At each end of a motor's armature, something must keep the winding off the steel core and the shaft.

- Core: 48 mm across, turning at 25,300 rpm in a bore with 0.5 mm air gap.
- It has 12 slots, 4 mm wide at 13 mm radius and 9.1 mm wide at 22.6 mm, with corner radii of 0.7 and 0.5 mm. Each opens outward through a 2.4 mm mouth. Paper slot liners stand 2.5 mm out of the core.
- Shaft: 12 mm.
- The winding is pulled tight over the core's end by machine, comes down to 7.5 mm radius and reaches 12.5 mm from the core.
- At one end a commutator starts 13 mm from the core, with a recess round the shaft 15.2 mm in bore and 3 mm deep. At the recess's bottom lies the bare end of a brass bush, 14 mm across and pressed on the shaft.
- Surface path from wire to shaft: 3 mm or more.
- The winding is soaked in resin and baked, and runs at up to 130 °C.
- 400,000 pieces a year, one design for both ends.

Baking and 130 °C running under tight wire rule out the softer plastics. PPS with 40 % glass stays stiff there and flows into thin sections, so the piece is injection moulded.

It is a flat star with a sleeve. The star repeats the core's slots, so the paper liners pass straight through it, and it is 1.5 mm thick under the wire. Its rim is 23.6 mm in radius, 0.4 mm inside the core's, which keeps it out of the air gap.

The sleeve is 15 mm across at the star and has a 12.1 mm bore to slip over the shaft. It ends 15.5 mm from the core, 3 mm past the winding, so away from the commutator the path to the shaft is 3 mm along the outside plus the 1.15 mm wall at the tip. At the commutator the sleeve enters the recess by 2.5 mm, with 0.5 mm left to the bottom. The brass bush there shortens the path: its edge is 0.5 mm beyond the tip's outer edge and 0.35 mm further in, 0.6 mm through air, which makes 3.6 mm in all and still meets the 3 mm. Outside and bore both taper slightly for release.

The model, in CadQuery:

```python
"""End insulator. Its sleeve stands past the winding, for creepage to the shaft."""

import cadquery as cq

ARMATURE_R = 24
SHAFT_D = 12
SLOTS = 12
SLOT_MOUTH = 2.4
SLOT_TOP = 22.6
SLOT_FLOOR = 13
ROTOR_SLOT = [(SLOT_TOP, 4.55), (SLOT_FLOOR, 2), (SLOT_FLOOR, -2), (SLOT_TOP, -4.55)]
SLOT_TOP_FILLET = 0.5
SLOT_FLOOR_FILLET = 0.7
STAR = 1.5
SLEEVE_R = 7.5
SLEEVE_LAP = 3
WINDING_OUT = 12.5

bore, long = SHAFT_D + 0.1, WINDING_OUT + SLEEVE_LAP

slot = (
    cq.Workplane("XY")
    .polyline(ROTOR_SLOT)
    .close()
    .extrude(STAR)
    .edges("|Z and >X")
    .fillet(SLOT_TOP_FILLET)
    .edges("|Z and <X")
    .fillet(SLOT_FLOOR_FILLET)
)
mouth = cq.Workplane("XY").center(SLOT_TOP, 0).rect(6, SLOT_MOUTH).extrude(STAR)
slot = slot.union(mouth)

star = cq.Workplane("XY").circle(ARMATURE_R - 0.4).circle(bore / 2).extrude(STAR)
for i in range(SLOTS):
    star = star.cut(slot.rotate((0, 0, 0), (0, 0, 1), i * 360 / SLOTS))

sleeve = (
    cq.Workplane("XZ")
    .polyline([(bore / 2, STAR), (SLEEVE_R, STAR), (SLEEVE_R - 0.15, long), (bore / 2 + 0.15, long)])
    .close()
    .revolve(360, (0, 0, 0), (0, 1, 0))
)

result = star.union(sleeve)
```
